- A robot's emergency brake-release buttons lie behind a slot in its connector panel. This part closes the slot against dust and stray fingers, and must come off quickly with a hand tool.
- Origin: centre of the slot, which is 76 mm wide and 18 mm high, in a flat machined panel.
- Two M4 threads at x = ±49, y = 0. A flat 1 mm seal goes underneath.
- The panel's flat ends at a ledge 25 mm above the origin. Connectors start 28 mm below it.
- It gets knocked by plugs and cables, but has no other load.
- Dry, dusty workshop air.
- Quantity: 1,000 a year.

Nothing here needs depth, so the part is a flat plate of 2 mm DC01, laser cut, deburred and powder coated. The thickness keeps it flat on the seal between two screws 98 mm apart and stands up to a knock from a plug.

The body is 42 mm high and 96 mm wide at the ears, narrowing to 94 mm at top and bottom. It overlaps the slot by 10 mm at the ends and 12 mm above and below, which gives the seal a broad land while staying 4 mm under the ledge and 7 mm above the connectors.

The screws lie just outside the body, so each end grows a pointed ear to carry its 4.5 mm hole, with over 3 mm of metal round it. The ears bring the width to 110 mm. Two screws are the fewest that stop the plate from swinging aside, and the fewest to undo when someone is waiting.

The model, in CadQuery:

```python
"""Guard plate. z = 0 is its back, which lies on the seal, 1 mm out from the panel."""

import cadquery as cq

CLEAR = {3: 3.4, 4: 4.5, 5: 5.5, 6: 6.6, 8: 9, 10: 11, 12: 13.5, 16: 18.5}
PANEL_SHEET = 2
GUARD_PITCH = 98

half = [(47, -21), (48, -8), (58, 0), (48, 8), (47, 21)]
GUARD_OUTLINE = half + [(-u, v) for u, v in half[::-1]]

thick = PANEL_SHEET
d = CLEAR[4]

sheet = (
    cq.Workplane("XY")
    .polyline(GUARD_OUTLINE)
    .close()
    .extrude(thick)
    # hollow corners, beside the ears
    .edges("|Z exc (>X or <X or >Y or <Y)")
    .fillet(3)
    # outer corners and the tips of the ears
    .edges("|Z and (>X or <X or >Y or <Y)")
    .fillet(5)
    .faces(">Z")
    .workplane(origin=(0, 0, 0))
    .rarray(GUARD_PITCH, 1, 2, 1)
    .hole(d)
)

result = sheet
```
